Design the seat for a 0.45 kg bilge pump in the bottom of a welded aluminium hull, whose inner faces rise at 30° to each side of the keel. From the pump's axis at the underside of its foot, two M4 × 8 screws stand 45 mm to each side across the boat and pass a 4 mm foot, a 46 mm inlet basket reaches 14 mm down, the body is 66 mm across, and a 19 mm hose leaves aft at 26 mm up. Nobody can reach under the seat once it is in place, bilge water must get to the basket, and 24 seats are needed a year.

With no access below, the screws need threads in the seat itself. I use 4 mm 5052-H32, which gives M4 between five and six turns and welds to the hull.

It is laser cut, folded into an upward channel and tapped. The channel is 138 mm wide outside and 100 mm long, with 40 mm flanges. Its two bends, of 5 mm inner radius, lie directly on the sloping hull faces, so the pad sits level without legs or packing.

A 50 mm hole passes the basket with 2 mm to spare all round, and the basket's rim ends about 13 mm above the sloping floor. Water runs in under the pad from both ends. The channel is also open fore and aft, so the hose leaves without a cut-out.

CAD program (FreeCAD, mm):

```python
"""Pump pad. The origin is on the pump's axis at the pad's underside, so the pump's foot stands at z = 4; x is across the boat, y forward."""

import FreeCAD as App
import Part
from FreeCAD import Vector

SKIN_BEND = 5
TRAY_H = 40
PUMP_PAD, PUMP_PAD_T, PUMP_PITCH = (120, 100), 4, 90


def drill(part, d, spots, start, depth):
    """Holes straight down from the height start."""
    return part.cut([Part.makeCylinder(d / 2, depth, Vector(x, y, start - depth)) for x, y in spots])


def rounded_block(half, length, bottom, radius):
    """A block up to TRAY_H whose two long bottom edges are rounded."""
    block = Part.makeBox(2 * half, length, TRAY_H - bottom, Vector(-half, -length / 2, bottom))
    edges = [e for e in block.Edges
             if abs(e.CenterOfMass.y) < 1e-6 and abs(e.CenterOfMass.z - bottom) < 1e-6
             and abs(abs(e.CenterOfMass.x) - half) < 1e-6]
    return block.makeFillet(radius, edges)


def tray(width, length, thickness):
    """A channel whose bends lie in the hull's V."""
    half = width / 2 + thickness + SKIN_BEND
    outer = rounded_block(half, length, 0, SKIN_BEND + thickness)
    inner = rounded_block(half - thickness, length, thickness, SKIN_BEND)
    return outer.cut(inner)


def make_pump_pad():
    p = tray(*PUMP_PAD, PUMP_PAD_T)
    p = drill(p, 4, [(-PUMP_PITCH / 2, 0), (PUMP_PITCH / 2, 0)], PUMP_PAD_T, PUMP_PAD_T)  # M4
    p = drill(p, 50, [(0, 0)], PUMP_PAD_T, PUMP_PAD_T)
    return p


result = make_pump_pad()
Part.show(result)
```
